A bar sweeps across the landing deck and pushes the aircraft to the middle. At each end it needs a piece that joins it to a rail carriage and to the drive belt, both outside the deck's edge.

Datum: the centre of the carriage's upright outer face, which has four M4 threads on a 26 mm square.
- The bar is a 40 × 12 tube lying flat, with its top 47 mm above datum. Its end is 6 mm inward of the carriage's face, and it has 6.5 mm holes 19 and 41 mm inward.
- The belt's clamp sits 55 mm to one side. It has two M4 threads 12 mm apart, either 8.5 mm above or 8.5 mm below a line 39 mm under datum, depending on the corner.
- The deck's surface is 23 mm above datum.

The drive's 200 N is shared by two ends. Expect rain. 48 a year.

One folded angle does it: 3 mm 5052, laser-cut, bent once, tumbled and anodised. The upright leaf lies on the carriage. The top leaf reaches 53 mm inward and lies on the bar, well above the deck. The 4 mm inside bend stays clear of the bar's end.

The bar resists about 41 mm above the carriage's centre, and the lower belt run pulls about 54 below it. At 100 N that is 9.5 N m, but it acts in the plane of the upright leaf, where sheet 150 mm wide is stiff. The carriage's four screws take it at roughly 130 N each.

Clamp holes are cut on both sides and at both heights, eight in all. Any corner uses two of them, so one piece fits all four corners. Two slots and two small holes also pierce the upright leaf.

CAD program (OpenSCAD, mm):

```openscad
// Side slider.

$fn = 96;
eps = 0.01;

BOTH = [-1, 1];
CLEAR_4 = 4.5;
BAR_HOLE = 6.5;  // for blind rivets 6.4
DECK_HALF = 915;
DECK_TOP = 1096;
DECK_T = 3;
PROFILE = 40;
UPPER_Z = DECK_TOP - DECK_T - PROFILE / 2;
BAR_RIVETS = [902, 924];
BAR_TOP = DECK_TOP + 24;
CARRIAGE_H = 28;
CARRIAGE_PITCH = 26;
SLIDER_W = 150;
SLIDER_T = 3;
SLIDER_REACH = 56;
CLAMP_AT = 55;
CLAMP = [40, 26, 14];
CLAMP_SCREWS = 6;
BLOCK_H = 19;
AXLE_Z = UPPER_Z - PROFILE / 2 - BLOCK_H;
PULLEY_D = 27.5;
BELT_T = 1.75;
// in the face of a side slider
SLIDER_SLOT = [44, 5];
SLIDER_SLOT_AT = [46, 31];
SLIDER_HOLE_AT = 12;

top = BAR_TOP - UPPER_Z;
axle = AXLE_Z - UPPER_Z;

// From the axle's height to the middle of a belt clamp.
clamp_rise = PULLEY_D / 2 + BELT_T - CLAMP[2] / 2;

function corners(w, h) = [[-w / 2, -h / 2], [w / 2, -h / 2], [w / 2, h / 2], [-w / 2, h / 2]];

function bend_radius(t) = t < 3 ? t : t + 1;

function arc(centre, r, from, to, steps = $fn / 4) =
    [for (i = [0:steps]) let (a = from + (to - from) * i / steps) centre + r * [cos(a), sin(a)]];

// The section of the sheet, with its inside face on the y axis.
module bent(bottom, top, reach, t) {
    r = bend_radius(t);
    centre = [r, top - r];
    polygon(concat(
        [[0, bottom]],
        arc(centre, r, 180, 90),
        [[reach, top], [reach, top + t]],
        arc(centre, r + t, 90, 180),
        [[-t, bottom]]
    ));
}

module holes(d, z0, z1, spots) {
    for (p = spots)
        translate([p[0], p[1], z0 - eps])
            cylinder(d = d, h = z1 - z0 + 2 * eps);
}

module slots(length, width, z0, z1, spots) {
    for (p = spots)
        hull()
            holes(width, z0, z1, [for (k = BOTH) [p[0] + k * (length - width) / 2, p[1]]]);
}

clamps = [for (k = BOTH, p = corners(2 * CLAMP_SCREWS, 2 * clamp_rise)) [k * CLAMP_AT + p[0], axle + p[1]]];

difference() {
    rotate([90, 0, 90])
        linear_extrude(SLIDER_W, center = true)
            bent(axle - 17, top, SLIDER_REACH - SLIDER_T, SLIDER_T);

    rotate([90, 0, 0]) {
        holes(CLEAR_4, 0, SLIDER_T, concat(corners(CARRIAGE_PITCH, CARRIAGE_PITCH), clamps));
        slots(SLIDER_SLOT[0], SLIDER_SLOT[1], 0, SLIDER_T, [for (k = BOTH) [k * SLIDER_SLOT_AT[0], SLIDER_SLOT_AT[1]]]);
        holes(SLIDER_SLOT[1], 0, SLIDER_T, [for (k = BOTH) [k * SLIDER_HOLE_AT, SLIDER_SLOT_AT[1]]]);
    }

    holes(BAR_HOLE, top, top + SLIDER_T, [for (y = BAR_RIVETS) [0, DECK_HALF + CARRIAGE_H - y]]);
}
```
